Fourteen arc magnets of an outrunner motor need a ring round them that closes their magnetic circuit and holds them at up to 17,760 rpm. The stator inside is 25 mm across and lies from 5.5 to 13.5 mm above the mounting face, the air gap is 0.2 mm, and each magnet weighs 0.47 g and takes 1.6 mm with its glue; a hollow aluminium spigot, 28.67 mm outside and 26 mm inside, enters the ring from above and ends in a shoulder at 15.5 mm, and a fixed flange below has its top at 3 mm. The torque is 0.24 N m, the ring's mass counts because the motor must change speed fast, and the yearly need is 800.

The ring must be magnetic, so it is steel, and S355 tube is cheap and strong enough. Bore and outside are turned in one chucking for balance, and the outside is painted.

The bore follows from the stator: 25 + 2 x (0.2 + 1.6) = 28.6 mm. That leaves a 0.07 mm press on the spigot, an estimated 140 MPa of hoop stress. At top speed each magnet pushes outward with 0.00047 x 0.0135 x 1,860² = 22 N, straight into the steel, so the glue isn't pulled.

With 31 mm outside, the wall is 1.2 mm. Half of each magnet's flux, from about 2.5 mm of its width, returns through it, so the steel works near saturation. I accept that to save mass at the largest radius. The ring is 11 mm long, covers the magnets at both ends and clears the flange by 1.5 mm. A chamfer in the upper bore starts the press.

CAD program (CadQuery, mm):

```python
"""Flux ring."""

import cadquery as cq

STATOR_D = 25
AIR_GAP = 0.2
MAGNET_T = 1.6
BELL_D, RING_Z, RING_TOP = 31, 4.5, 15.5
RING_BORE = STATOR_D + 2 * (AIR_GAP + MAGNET_T)
LEAD_IN = 0.3

ring = (
    cq.Workplane("XY", origin=(0, 0, RING_Z))
    .circle(BELL_D / 2)
    .circle(RING_BORE / 2)
    .extrude(RING_TOP - RING_Z)
)
ring = ring.faces(">Z").edges(cq.selectors.RadiusNthSelector(0)).chamfer(LEAD_IN)
ring = ring.faces("<Z").edges(cq.selectors.RadiusNthSelector(-1)).chamfer(LEAD_IN)

result = ring
```
